Three gripper jaws, 120° apart, must move 13 mm outward as a piston rises 15 mm, and back as it falls; this part joins piston to jaws. Heights are from the mounting face, piston down. Each jaw has a sloping T-slot, 13.8 mm wide and 4.55 mm high, with a 6.8 mm neck between lips 5.5 mm thick; its floor leans 40.9° from the axis and passes radius 32 at height 40.3. For assembly the jaws stand 19.3 mm out and this part comes down from above. A 20 mm bush guides it from 30 to 38, in a pocket with its floor at 38 and a cover at 64. The pocket is a 36 mm circle with an arm toward each jaw, 17 mm wide and out to radius 31, with R4.5 corners. Under the bush, at 28, a 20 × 1.8 X-ring seals the rod. The piston meets it at 9.5, with a 20 mm seat, a central M8 bolt, a 2 mm pin at radius 7.75, in line with a jaw and standing 4 mm out, and an 8.5 × 1.5 O-ring. It pulls with 4,840 N and pushes with 5,090 N at worst, all on one jaw. Make 600 a year.

Hooks and rod are one piece, so no joint lies between the sloping load and the bush. It is turned and milled from 16MnCr5, case-hardened, and ground on the rod and ramps.

Each hook is 13 mm wide and 4.5 mm thick on a 6 mm web. Pulling on one jaw alone loads it with 4,840 / sin 40.9° = 7,390 N. The web's corners are left sharp by the disc cutter, and are the place to watch in fatigue tests.

The head runs from 38.6 to 48.7, so it clears the pocket's floor by 0.6 mm and, when raised, the cover by 0.3 mm. Its arms end on a 61 mm circle and have 0.8 mm chamfers at the feet, to find the slots from above. The rod is 19.96 mm thick, with an R1.5 fillet in a 1 mm undercut beneath the head that clears the bush and the grinding wheel.

CAD program (OpenSCAD, mm):

```openscad
// Wedge.

$fn = 192;
eps = 0.01;

M8 = 8;
PITCH = 1.25;
TAP_DRILL = 6.8;
DRILL_POINT = 140;
THROUGH = 90;  // length of a cut that runs out at both ends
JAW_STROKE = 13;
PISTON_STROKE = 15;
BUSH_BORE = 20;
JAW_BOTTOM_Z = 40.3;
RAMP_ANGLE = atan2(JAW_STROKE, PISTON_STROKE);  // from the axis
RAMP_FOOT_R = 32;  // the hook's outer face, level with the jaw's underside
HOOK_ANGLES = [0, 120, 240];
HOOK_W = 13;
HOOK_T = 4.5;
WEB_W = 6;  // its corners to the hook are sharp, as a disc cutter leaves them
LIP_T = 5.5;
HOOK_ROOM = 0.4;  // where nothing bears; beside the web it clears the grinding wheel's radius
WEDGE_D = 61;  // cuts the hooks' feet narrower than the slots' mouths, so that they drop in from above
FOOT_CHAMFER = 0.8;
FOOT_CHAMFER_R = 24;  // where it runs out, in the groove behind the hook
WEDGE_BOTTOM_Z = 38.6;  // clears a bush that is 0.25 over its length, so that the piston lands on its own stop first
WEDGE_TOP_Z = 48.7;
WEDGE_FILLET = 24;
ROD_D = BUSH_BORE - 0.04;  // f7
ROD_END_Z = 9.5;
ROD_LEAD = [0.3, 0.6];  // for the bush and the rod seal: radial, axial
ROD_FILLET = 1.5;  // under the head, in an undercut that clears the grinding wheel and the bush
ROD_UNDERCUT = 1;
ROD_UNDERCUT_L = 3.2;
ROD_THREAD = 16.5;
HUB_SEAL = [8.5, 1.5];  // in the rod's end
SMALL_SEAL_DEPTH = 1.15;  // seat of a 1.5 cord
PIN_R = 7.75;
PIN_SLIP_D = 2.2;
PIN_SLIP_DEPTH = 4.4;  // the pin is shut in, and never holds the rod off its seat

// On the outer face of the hook that points along angle: Z out of it, X down the slope.
module on_ramp(angle)
    rotate([0, 0, angle])
        translate([RAMP_FOOT_R, 0, JAW_BOTTOM_Z])
            rotate([0, 90 - RAMP_ANGLE, 0])
                children();

function point_length(d) = d / 2 / tan(DRILL_POINT / 2);

function drill_depth(depth) = depth + 3 * PITCH;

// A blind hole down from the origin, with the drill's point.
module drilled(d, depth)
    rotate_extrude()
        polygon([[0, eps], [0, -depth - point_length(d)], [d / 2, -depth], [d / 2, eps]]);

// A thread at its major diameter, over the hole of its tap drill.
module tapped(thread, depth) {
    drilled(TAP_DRILL, drill_depth(depth));
    translate([0, 0, -depth])
        cylinder(d = thread, h = depth + eps);
}

// The wedge's three arms.
module star_outline()
    offset(r = -WEDGE_FILLET)
        offset(delta = WEDGE_FILLET)
            for (angle = HOOK_ANGLES)
                rotate(angle)
                    translate([0, -HOOK_W / 2])
                        square([WEDGE_D, HOOK_W]);

// The turned disc, chamfered at the foot.
module disc()
    rotate_extrude()
        polygon([
            [0, WEDGE_BOTTOM_Z],
            [WEDGE_D / 2 - FOOT_CHAMFER, WEDGE_BOTTOM_Z],
            [WEDGE_D / 2, WEDGE_BOTTOM_Z + FOOT_CHAMFER],
            [WEDGE_D / 2, WEDGE_TOP_Z],
            [0, WEDGE_TOP_Z]
        ]);

module head()
    difference() {
        intersection() {
            disc();
            translate([0, 0, WEDGE_BOTTOM_Z - 1])
                linear_extrude(WEDGE_TOP_Z - WEDGE_BOTTOM_Z + 2)
                    star_outline();
        }

        // On each arm the ramp, a groove on either side of the web for the jaw's lips, and the lead-in at the foot's sides
        for (angle = HOOK_ANGLES) {
            on_ramp(angle) {
                translate([-THROUGH / 2, -HOOK_W, 0])
                    cube([THROUGH, 2 * HOOK_W, HOOK_W]);
                for (s = [-1, 1])
                    translate([-THROUGH / 2, s * (WEB_W + HOOK_W) / 2 - HOOK_W / 2, -HOOK_T - LIP_T - HOOK_ROOM])
                        cube([THROUGH, HOOK_W, LIP_T + HOOK_ROOM]);
            }
            rotate([0, 0, angle])
                for (s = [-1, 1])
                    translate([FOOT_CHAMFER_R, s * HOOK_W / 2, WEDGE_BOTTOM_Z])
                        rotate([90, 0, 90])
                            cylinder(r = FOOT_CHAMFER, h = HOOK_W, $fn = 4);
        }
    }

// Piston rod
module piston_rod() {
    rod = ROD_D / 2;
    neck = ROD_D / 2 - ROD_UNDERCUT;
    neck_z = WEDGE_BOTTOM_Z - ROD_FILLET;
    rotate_extrude()
        polygon(concat(
            [
                [0, ROD_END_Z],
                [rod - ROD_LEAD[0], ROD_END_Z],
                [rod, ROD_END_Z + ROD_LEAD[1]],
                [rod, WEDGE_BOTTOM_Z - ROD_UNDERCUT_L]
            ],
            [for (i = [0 : 24]) let (a = 180 - i * 90 / 24)
                [neck + ROD_FILLET + ROD_FILLET * cos(a), neck_z + ROD_FILLET * sin(a)]],
            [
                [neck + ROD_FILLET, WEDGE_BOTTOM_Z + eps],
                [0, WEDGE_BOTTOM_Z + eps]
            ]
        ));
}

difference() {
    union() {
        head();
        piston_rod();
    }
    translate([0, 0, ROD_END_Z])
        rotate([180, 0, 0]) {
            tapped(M8, ROD_THREAD);
            translate([0, 0, -SMALL_SEAL_DEPTH])
                cylinder(r = HUB_SEAL[0] / 2 + HUB_SEAL[1], h = SMALL_SEAL_DEPTH + eps);
            translate([PIN_R, 0, 0])
                drilled(PIN_SLIP_D, PIN_SLIP_DEPTH);
        }
}
```
